Four detachable fingers of a prosthetic right hand plug into this bar. Datum: end face of the frame's spine, and the frame plate below; x toward the fingers, y from the forearm's axis toward the thumb, z up to the palm (a left-handed set).

- Finger seats (x, y, z): (3.5, -30, 10.5), (9, -12, 9), (14, 8, 7), (11.8, 30, 9). Each finger is 15 mm wide. Its tapped tongue, 9 wide, 5.5 high and 7.3 long, has its underside at that z; one M3 screw from the palm, 4 mm behind the seat.
- Sprung connector, its middle 1.6 mm below each tongue and its body 0.65 mm behind the seat: 4 × 2 mm, 2.8 long, two tails.
- Frame: M4 at (y, z) = (-1.7, 7.6); M3 from below at (x, y) = (3.25, -17), (9.25, 14.5); 2 mm dowel (3.75, -8).
- Back cover: M3 from below at (-0.75, -24.6), (7.25, 22). It curves in under both ends.
- Thumb bearing leans on x = 2.8 at y = 17.5, below z = 6.9; a driver passes above.
- Load: 221 N a finger, or 314 N and 10.3 N·m at the seat on one. Yearly: 400.

The four seats differ in reach and height, so separate brackets would need setting one by one. One milled piece of 7075 aluminium fixes them all.

Each seat is a block 15 mm wide and 9 mm deep. The tongue's pocket is 9.1 mm wide and 7.6 mm deep: 0.05 mm of play at each side, and room at the end so that the finger's face meets the seat first. A single M3 screw, with its head sunk 1.4 mm, holds the finger. The connector has its own recess below, with 1.2 mm holes for the tails.

The M4 screw pulls the bar against the spine. Its head is sunk between the second and third seats, over a 4.8 mm web. A low buttress takes the thumb bearing's push, and a channel 4 mm wide above it lets the driver through between two fingers. The lower outer corners are bevelled for the cover.

CAD program (CadQuery, mm):

```python
"""Knuckle bar. Here x runs toward the wrist, against the brief's x; the spine's end is at x = -60.75, the frame plate's top at z = -10.5."""

import math
import cadquery as cq

KNUCKLES = {"little": (-84.5, -30, 0), "ring": (-90, -12, -1.5), "middle": (-95, 8, -3.5), "index": (-92.8, 30, -1.5)}
FIT = 0.05  # play between machined faces
DOWEL_ROOM = 0.3  # under a dowel in a blind hole
PITCHES = {2: 0.4, 2.5: 0.45, 3: 0.5, 4: 0.7, 5: 0.8}
CLEAR = {2: 2.2, 2.5: 2.7, 3: 3.3, 4: 4.3}
COUNTERBORE = 6
BLOCK_W = 15
BLOCK_TOP = 9.2
BLOCK_L = 20.2
BLOCK_R = 4.5
TONGUE_W, TONGUE_TOP, TONGUE_L, TONGUE_R = 9, 5.5, 7.3, 1.6
DIGIT_SCREW_X, DIGIT_SCREW_SINK, MOUNT_L = -24.3, 1.4, 9
CONTACT_Z = -1.6
CONTACT_PITCH = 2
CONTACT_L = 2.8
CONTACT_SINK = 0.7
FRAME_TOP, FRAME_LOW, BRIDGE_TOP = -10.5, -13.5, 0
SPINE_Y = (-5, 2)
BAR_SCREWS, BAR_THREAD = [(-64, -17), (-70, 14.5)], 5.8
TIE = (-1.7, -2.9)
TIE_HEAD_D = 7.5
TIE_SINK = 4.2
BUTTRESS_TOP = -3.6
DRIVER_WAY = 4
DOWEL_D = 2
DOWEL_L = 6
BAR_DOWEL = (-64.5, -8)
WIRE_WAY_D, BAR_BEVEL, TONGUE_ROOM, CONTACT_ROOM = 1.2, (4.5, 7.5), TONGUE_L + 0.3, CONTACT_SINK + CONTACT_L - FIT
BACK_SCREWS = [(-60, -24.6), (-68, 22)]


def along_z(points, z0, z1):
    """Extrudes an outline of (x, y). A third number rounds a corner."""
    body = cq.Workplane("XY", origin=(0, 0, z0)).polyline([p[:2] for p in points]).close().extrude(z1 - z0)
    for x, y, r in [p for p in points if len(p) == 3]:
        body = body.edges(cq.selectors.NearestToPointSelector((x, y, (z0 + z1) / 2))).fillet(r)
    return body


def tapped(d, depth):
    """A blind thread, with the tap drill's hole and point under it."""
    core, below = (d - PITCHES[d]) / 2, depth + 2 * PITCHES[d]
    return (
        cq.Workplane("XZ")
        .polyline([(0, 0), (d / 2, 0), (d / 2, depth), (core, depth), (core, below), (0, below + 0.36 * core)])
        .close()
        .revolve(360, (0, 0, 0), (0, 1, 0))
    )


MOUNTS = [(x + BLOCK_L + FIT, y, z) for x, y, z in KNUCKLES.values()]  # the faces that the blocks seat on
SPINE_END, BUTTRESS_X = MOUNTS[1][0] + MOUNT_L, MOUNTS[3][0] + MOUNT_L  # where the bar meets the spine, and backs the thumb support

half = BLOCK_W / 2
(x0, y0, _), (x1, y1, _), (x2, y2, _), (x3, y3, _) = MOUNTS

part = along_z(
    [(x0, y0), (x0, y1 - half, 1.6), (x1, y1 - half), (x1, y2 - half, 1.6), (x2, y2 - half), (x2, y2 + half), (x3, y2 + half, 1.6), (x3, y3), (x3 + MOUNT_L, y3), (x3 + MOUNT_L, y3 - half),
     (x2 + MOUNT_L, y3 - half, 1.6), (x2 + MOUNT_L, SPINE_Y[1], 1.6), (SPINE_END, SPINE_Y[1]), (SPINE_END, y1, 4.1), (x0 + MOUNT_L, y0 + half + 2), (x0 + MOUNT_L, y0)],
    FRAME_TOP, BRIDGE_TOP,
)

# a driver reaches the swing screw between the fingers
part = part.cut(
    cq.Workplane("XY")
    .box(BUTTRESS_X - x2, DRIVER_WAY, BRIDGE_TOP - BUTTRESS_TOP, centered=False)
    .translate((x2, y2 + half, BUTTRESS_TOP))
)
part = part.union(along_z(
    [(x2 + MOUNT_L - 1, y3 - half), (BUTTRESS_X, y3 - half), (BUTTRESS_X, y2 + 5), (x2 + MOUNT_L, y2 + 3, 2), (x2 + MOUNT_L, y2), (x2 + MOUNT_L - 1, y2)],
    FRAME_TOP, BUTTRESS_TOP,
))

for x, y, z in MOUNTS:
    block = (
        cq.Workplane("XY")
        .box(MOUNT_L, BLOCK_W, z + BLOCK_TOP - FRAME_TOP, centered=(False, True, False))
        .edges("|X and >Z")
        .fillet(BLOCK_R)
        .translate((x, y, FRAME_TOP))
    )
    part = part.union(block)

for y in (y0 - half, y3 + half):  # room for the back shell
    bevel = (
        cq.Workplane("YZ", origin=(-80, 0, 0))
        .polyline([(y, FRAME_TOP + BAR_BEVEL[1]), (y, FRAME_TOP), (y - math.copysign(BAR_BEVEL[0], y), FRAME_TOP)])
        .close()
        .extrude(30)
    )
    part = part.cut(bevel)
part = part.cut(along_z([(x0 + 4, y0 - half), (x0 + MOUNT_L, y0 - half), (x0 + MOUNT_L, y0 - half + 1.9)], FRAME_TOP, 12))

for (x, y, z), (knuckle, _, _) in zip(MOUNTS, KNUCKLES.values()):
    tongue = (
        cq.Workplane("XY")
        .box(TONGUE_ROOM, TONGUE_W + 2 * FIT, TONGUE_TOP + 0.01 + FIT, centered=(False, True, False))
        .edges("|X")
        .fillet(TONGUE_R)
        .translate((x, y, z - FIT))
    )
    contacts = (
        cq.Workplane("YZ", origin=(x, y, z + CONTACT_Z))
        .slot2D(2 * CONTACT_PITCH + 2 * FIT, CONTACT_PITCH + 2 * FIT)
        .extrude(CONTACT_ROOM)
    )
    wires = (
        cq.Workplane("YZ", origin=(x, y, z + CONTACT_Z))
        .pushPoints([(-CONTACT_PITCH / 2, 0), (CONTACT_PITCH / 2, 0)])
        .circle(WIRE_WAY_D / 2)
        .extrude(MOUNT_L + 2)
    )
    part = part.cut(tongue).cut(contacts).cut(wires)
    part = (
        part.copyWorkplane(cq.Workplane("XY", origin=(0, 0, z + BLOCK_TOP)))
        .pushPoints([(knuckle - DIGIT_SCREW_X, y)])
        .cboreHole(CLEAR[3], COUNTERBORE, DIGIT_SCREW_SINK, 5)
    )

for x, y in BAR_SCREWS + BACK_SCREWS:
    part = part.cut(tapped(3, BAR_THREAD).translate((x, y, FRAME_TOP)))

# a blind reamed hole for the dowel
part = part.cut(
    cq.Workplane("XY", origin=(*BAR_DOWEL, FRAME_TOP))
    .circle(DOWEL_D / 2)
    .extrude(DOWEL_L - FRAME_TOP + FRAME_LOW + DOWEL_ROOM)
)

part = part.cut(cq.Workplane("YZ", origin=(x1, *TIE)).circle(CLEAR[4] / 2).extrude(MOUNT_L))
part = part.cut(cq.Workplane("YZ", origin=(x1 + TIE_SINK, *TIE)).circle(TIE_HEAD_D / 2).extrude(-(MOUNT_L + 1)))

result = part
```
